- One gear sits on each of a crawler's six wheel axles. Idlers between them make all the wheels of a side turn together.
- Neighbouring idlers turn on centres 36 mm away, at the same speed as this gear. The tooth size chosen here will apply to the whole train.
- Axle seat: 15 mm diameter, 0.025 mm over size, with a 3 x 3 x 6 key.
- The gear runs in a closed, greased room 8 mm wide, whose wall has a radius of 19.6 mm about the axle.
- Torque: 2.1 N m steady. 4.2 N m at peak can pass through a single gear when the other wheels lose grip. Speed 91 rpm, both ways.
- Quantity: 900 a year.

Equal speeds at 36 mm centres fix a pitch diameter of 36 mm. Module 1 gives 36 teeth and a tip radius of 19 mm, 0.6 mm clear of the wall. Module 1.5 would leave only 0.1 mm.

The gear is 7 mm wide, with 0.5 mm free on each side. At peak a tooth carries 4.2 / 0.018 = 233 N. With a form factor of 0.38 that is 233 / (7 x 1 x 0.38) = 88 MPa at its root, low for case-hardened 16MnCr5. Hardening is there for the flanks, which run both ways in grease for years.

The blank is turned, hobbed and broached, then hardened, and the bore is ground last so that the press fit holds its size. The keyway is 1.4 mm deep and lies under a tooth, with 7.8 mm of steel between it and the root circle. A small chamfer at one end of the bore starts the gear on its seat.

The part in CadQuery (millimetres):

```python
"""Axle gear."""

from math import acos, cos, pi, radians, sin, tan
import cadquery as cq

SIDES = (-1, 1)  # left, right
BACKLASH = 0.1
GEAR_SEAT_D = 15
GEAR_KEY = (3, 6, 1.8, 1.4)
TRAIN_M, TRAIN_TEETH = 1, 36
BODY_HALF = 32
GEAR_ROOM = 40
GEAR_FACE = (BODY_HALF + 0.5, GEAR_ROOM - 0.5)


def half_tooth(m, teeth, r, backlash=BACKLASH):
    """Half the angle that an involute tooth of 20 degrees spans at radius r."""
    pitch_r, involute = m * teeth / 2, lambda a: tan(a) - a
    base_r = pitch_r * cos(radians(20))
    return (pi * m / 2 - backlash) / (2 * pitch_r) + involute(radians(20)) - involute(acos(min(base_r / r, 1)))


def gear_teeth(m, teeth, start, backlash=BACKLASH):
    """The outline of a spur gear at height start, with a tooth on +x."""
    pitch_r = m * teeth / 2
    root, tip = pitch_r - 1.25 * m, pitch_r + m
    foot = max(root, pitch_r * cos(radians(20)))
    flank = (2 * foot + tip) / 3 + 0.1 * m
    left, right = SIDES
    outline = cq.Workplane("XY", origin=(0, 0, start))
    for k in range(teeth):
        def at(r, way, mid=2 * pi * k / teeth):
            a = mid + way * half_tooth(m, teeth, r, backlash)
            return r * cos(a), r * sin(a)

        outline = outline.lineTo(*at(root, left)) if k else outline.moveTo(*at(root, left))
        if foot > root:
            outline = outline.lineTo(*at(foot, left))
        outline = (
            outline.threePointArc(at(flank, left), at(tip, left))
            .threePointArc(at(tip, 0), at(tip, right))
            .threePointArc(at(flank, right), at(foot, right))
        )
        if foot > root:
            outline = outline.lineTo(*at(root, right))
    return outline.close()


width = GEAR_FACE[1] - GEAR_FACE[0]

bore = (
    cq.Workplane("XZ")
    .polyline([
        (0, BODY_HALF),
        ((GEAR_SEAT_D + 1.8) / 2, BODY_HALF),
        (GEAR_SEAT_D / 2, BODY_HALF + 0.9),
        (GEAR_SEAT_D / 2, GEAR_ROOM),
        (0, GEAR_ROOM),
    ])
    .close()
    .revolve(360, (0, 0), (0, 1))
)

keyway = cq.Workplane("XY", origin=(0, 0, GEAR_FACE[0])).box(
    GEAR_SEAT_D / 2 + GEAR_KEY[3], GEAR_KEY[0], width, centered=(False, True, False)
)

result = gear_teeth(TRAIN_M, TRAIN_TEETH, GEAR_FACE[0]).extrude(width).cut(bore).cut(keyway)
```
